- Joins a stock trailer wheel to the drive shaft of a heavy outdoor robot.
- Distances run outward from the face of a 32 mm sleeve on the shaft, against which this part is clamped.
- Shaft: 25 mm seat up to 34 mm, then an M20 thread for a nut and washer. An 8 × 7 mm key, 28 mm long, lies between 3 and 31 mm and stands 3 mm proud of the seat.
- Wheel: 4 mm steel disc, inner face at 11 mm. Centre hole 56.4 mm, four 10.5 mm holes on a 100 mm circle for M10 studs.
- Torque: 60 Nm, peak 90 Nm, both ways.
- Wheel load: up to 2.3 kN, and up to 1.2 kN sideways at the ground, 205 mm from the axis.
- Mud, water and road salt. 120 a year.

The key sets the material. At 90 Nm it presses with 90 / 0.0125 = 7.2 kN on about 3 × 20 mm of hub, which is 120 MPa. Alloy 7075-T6 takes that with a margin of about four, and keeps the wheel end light.

The hub is turned from bar, and the keyway is broached through. A 119 mm flange, 11 mm thick, puts the wheel where it belongs and gives each M10 stud 11 mm of thread. The side load makes 246 Nm. It is hardest on the studs when the turning wheel brings one straight above the axis and one straight below, 100 mm apart: about 2.5 kN each, which is light work for an M10 stud.

A 56 mm spigot centres the wheel by its hole, so the studs only clamp. The spigot runs out to 36 mm, 2 mm past the shaft's seat. The nut's washer therefore presses on the hub and not on the shaft's shoulder. Paint keeps salt off the aluminium.

The part in CadQuery (millimetres):

```python
"""Hub."""

import cadquery as cq

SHAFT_D = 25
HUB_FLANGE = 11
HUB_L = 36
STUD_PCD = 100
HUB_KEYWAY = (8.05, 15.8)

width, floor = HUB_KEYWAY

boss = cq.Workplane("XY").circle(56 / 2).extrude(HUB_L).faces(">Z").edges().chamfer(1)
keyway = cq.Workplane("XY").center(floor / 2, 0).rect(floor, width).extrude(HUB_L)
studs = cq.Workplane("XY").polarArray(STUD_PCD / 2, 45, 360, 4).circle(10 / 2).extrude(HUB_FLANGE)

hub = (
    cq.Workplane("XY")
    .circle(119 / 2)
    .extrude(HUB_FLANGE)
    .edges("%CIRCLE")
    .chamfer(0.5)
    .union(boss)
    .cut(cq.Workplane("XY").circle(SHAFT_D / 2).extrude(HUB_L))
    .faces("<Z or >Z")
    .edges(cq.selectors.RadiusNthSelector(0))
    .chamfer(0.5)
    .cut(keyway)
    .cut(studs)
)

result = hub
```
